A racing quadcopter carries an action camera on a raised plate at its nose, over the pilot's own tilting camera. Design that plate. Coordinates: x sideways from the centreline, y aft from the craft's centre, z up from the body's floor.

- Underside at z = 35, on four 5 mm posts with M3 threads at (±17.25, -90) and (±17.25, -55).
- Each side wall, 1.5 mm thick and centred on x = ±20.75, sends up a tab 8 mm long and 1.8 mm high at y = -80.
- Action camera: up to 120 g, centred near y = -66, at up to 8 g.
- The pilot's lens, 17 mm wide on the centreline, rises to z = 38 between y = -90 and -81 at its steepest tilt, and looks forward and up.
- Outdoors; handled often.
- 1,500 a year.

The lens comes up through the plane of the plate, so the front has to be open. I cut a bay 24 mm wide from the front edge back to y = -75.5, which leaves 3.5 mm on each side of the lens and an arm 9.5 mm wide out to each front post.

The action camera then sits on the bridge behind the bay. At 8 g it presses with 9.4 N. Taken at mid-span between posts 34.5 mm apart, that is 81 N mm, and the narrowest section gives about 7 MPa at 2 mm thick. Phenolic laminate bears that easily and is routed from sheet without tooling. At 2 mm the wall tabs also end 0.2 mm below the top, out of the camera's way.

The edge widens from 21.5 to 23 mm around the tab slots, which would otherwise break out. A 0.4 mm bevel takes the sharpness off the upper edge. There are also three slots and a shallow notch at the rear.

The part in build123d (millimetres):

```python
"""Camera plate. x and y are the craft's; z = 0 is the plate's underside, 35 mm above the body's floor."""

import math
from build123d import *

SIDES = (1, -1)
WALL_T = 1.5
DECK_T = 2
HALF_W = 21.5
EAR_W = 23
WALL_X = HALF_W - WALL_T / 2
REAR_WALL_Y = 76
TAB_L = 8
TAB_PLAY = 0.2
NOSE_TAB_Y = -80
POST_X = 17.25
NOSE_POST_Y = -90
DECK_POST_Y = -55
NOSE_POSTS = [(s * POST_X, NOSE_POST_Y) for s in SIDES]
DECK_POSTS = [(s * POST_X, DECK_POST_Y) for s in SIDES]
M3_HOLE = 3.2
DECK_BEVEL = 0.4


def rounded(corners):
    """A face through (x, y, radius) corners."""
    points, bends = [Vector(c[:2]) for c in corners], []
    for k, (p, (*_, r)) in enumerate(zip(points, corners)):
        back, on = (points[k - 1] - p).normalized(), (points[(k + 1) % len(points)] - p).normalized()
        half = math.radians(back.get_angle(on)) / 2
        reach = r / math.tan(half)
        bends.append((p + back * reach, p + (back + on).normalized() * (r / math.sin(half) - r), p + on * reach) if r else (p,))
    arcs = [Edge.make_three_point_arc(*b) for b in bends if len(b) == 3]
    lines = [Edge.make_line(a[-1], b[0]) for a, b in zip(bends, bends[1:] + bends[:1]) if (a[-1] - b[0]).length > 1e-6]
    face = Face(Wire(arcs + lines))
    return face if face.normal_at().Z > 0 else -face


def both_sides(half):
    """Corners of the +x half, followed by their mirror images."""
    return half + [(-x, y, r) for x, y, r in reversed(half)]


def ear(y, half=6):
    """Corners of the widening that encloses a tab's slot, going aft."""
    return [(HALF_W, y - half - 2, 2), (EAR_W, y - half, 2), (EAR_W, y + half, 2), (HALF_W, y + half + 2, 2)]


def tab_slots(ys, rear=False):
    """The slots for the walls' tabs."""
    length, width = TAB_L + WALL_T - TAB_PLAY, WALL_T + TAB_PLAY
    slots = [Location((s * WALL_X, y), 90) for s in SIDES for y in ys] + [Location((0, REAR_WALL_Y))] * rear
    with BuildSketch(mode=Mode.PRIVATE) as sketch:
        with Locations(slots):
            SlotOverall(length, width)
    return sketch.sketch_local


half = [(12, -75.5, 3), (12, -94.5, 4.5), (HALF_W, -94.5, 4.5), *ear(NOSE_TAB_Y), (HALF_W, -51, 4), (8, -51, 6)]
with BuildPart() as plate:
    with BuildSketch():
        add(rounded(half + [(0, -55, 8)] + both_sides(half)[len(half):]))
        add(tab_slots((NOSE_TAB_Y,)), mode=Mode.SUBTRACT)
        with Locations((0, -61.5)):
            RectangleRounded(26, 4, 0.9, mode=Mode.SUBTRACT)
        with Locations([(s * 9.5, -70) for s in SIDES]):
            SlotOverall(11, 1.7, mode=Mode.SUBTRACT)
        with Locations(NOSE_POSTS + DECK_POSTS):
            Circle(M3_HOLE / 2, mode=Mode.SUBTRACT)
    extrude(amount=DECK_T)
    chamfer(plate.faces().sort_by(Axis.Z)[-1].outer_wire().edges(), DECK_BEVEL)

result = plate.part
```
